Design the lower of two parallel links that carry a toy robot's left arm. Datum is its shoulder pin: x outward, z up. The depth y runs rearward on the torso's own scale.

Shoulder and elbow pins are 2 mm, 24 mm apart. The link swings from 5° to 48° outward of straight down while the arm stays upright. A slider in the torso drives it. The slider's level slot is 3.3 mm wide and fills y = -2 to 0.7; the centres of its round ends lie 7.2 and 10.8 mm inboard. The slot is 6.3 mm above the shoulder when the arm is shut and 1.1 mm below when open.

As the arm shuts, the link must also push down a 2.4 mm ball on the arm's gun, 9.3 mm outboard of the elbow, from 0.5 mm above it to 6.4 mm below. The ball's centre stays within y = -2.1 to -0.9.

The torso's back plate is at y = 4.3. Pin heads, 3.8 mm across, start at y = -2.15. A child may push the arm fore or aft with 15 N, shared by both links. 100,000 a year.

The link has three jobs: carry the arm, take the slider's push and fold the gun. One ABS moulding does all three, so their angles can't drift.

The bar is 6 mm wide and 6 mm deep, from y = -2 to 4. Grooves 2 mm deep on both faces avoid a thick core that would sink, and leave an H-section. A 15 N push gives 7.5 × 24 = 180 N·mm, or about 10 MPa. Both pin bores are 2.1 mm, because looser ones would let the arm wobble.

The slot's two heights and the 43° swing fix the inner lever: 10.5 mm long, 37° above level when shut. A 3.2 mm stud on it runs in the slot.

At the elbow a toe, 2.4 mm wide, reaches 11.6 mm. It slopes 22.5° down when the arm is shut and 20.5° up when open, which moves the ball through its travel. The toe is cut away round the elbow pin's head.

The model, in CadQuery:

```python
"""Left lower link."""

import math
import cadquery as cq

PIN = 2
CLOSE = 0.1  # the play of the pins in their bores
PIN_HEAD = 3.8
LINK = 24
ARM_SHUT = 5
LINK_Y, LINK_WIDE = (-2, 4), 6
LEVER, LEVER_SHUT, LEVER_PIN, LEVER_WIDE = 10.5, 37, 3.2, 5  # the lower link's inner lever
TOE, TOE_HALF, TOE_SHUT = 11.6, 1.2, -22.5  # its toe, which folds the gun
SLIDER_Y = (-2, 0.7)
MIDDLE = sum(LINK_Y) / 2


def polar(centre, radius, angle):
    return (centre[0] + radius * math.cos(math.radians(angle)), centre[1] + radius * math.sin(math.radians(angle)))


def sketch(y):
    """A workplane at y that faces -y, with x and z as its axes."""
    return cq.Workplane("XZ", origin=(0, y, 0))


def link_bar():
    """An arm link along -z from its shoulder, fluted on both faces."""
    flute = (
        cq.Workplane("ZX", origin=(0, LINK_Y[0] - 0.1, -LINK / 2))
        .slot2D(LINK - 2 * 4.2 + 3.2, 3.2)
        .extrude(2.1, taper=2)
    )
    half = (
        sketch(MIDDLE)
        .center(0, -LINK / 2)
        .slot2D(LINK + LINK_WIDE, LINK_WIDE, 90)
        .extrude(MIDDLE - LINK_Y[0], taper=0.7)
        .cut(flute)
    )
    return half.union(half.mirror("XZ", (0, MIDDLE, 0)))


lever_angle = 180 - LEVER_SHUT - ARM_SHUT
lever = polar((0, 0), LEVER, lever_angle)
lever_top, lever_bottom = LINK_Y[1] - 0.2, SLIDER_Y[1] + 0.3
lever_bar = (
    sketch(lever_top)
    .center(lever[0] / 2, lever[1] / 2)
    .slot2D(LEVER + LEVER_WIDE, LEVER_WIDE, lever_angle)
    .extrude(lever_top - lever_bottom)
)
lever_pin = (
    sketch(SLIDER_Y[1] + 0.5)
    .center(*lever)
    .circle(LEVER_PIN / 2)
    .extrude(SLIDER_Y[1] + 0.5 - SLIDER_Y[0])
)

toe_angle = TOE_SHUT - ARM_SHUT
toe_long, toe_wide = TOE - TOE_HALF, 2 * (TOE_HALF + 0.02)
pin_head = sketch(LINK_Y[0] + 0.1).center(0, -LINK).circle((PIN_HEAD + 0.8) / 2).extrude(3.1)
toe = (
    sketch(MIDDLE)
    .center(*polar((0, -LINK), toe_long / 2, toe_angle))
    .slot2D(toe_long + toe_wide, toe_wide, toe_angle)
    .extrude(MIDDLE - (LINK_Y[0] - 0.9), taper=0.55)
    .cut(pin_head)
)

bores = sketch(5).pushPoints([(0, 0), (0, -LINK)]).circle((PIN + CLOSE) / 2).extrude(10)

result = link_bar().union(lever_bar).union(lever_pin).union(toe).cut(bores)
```
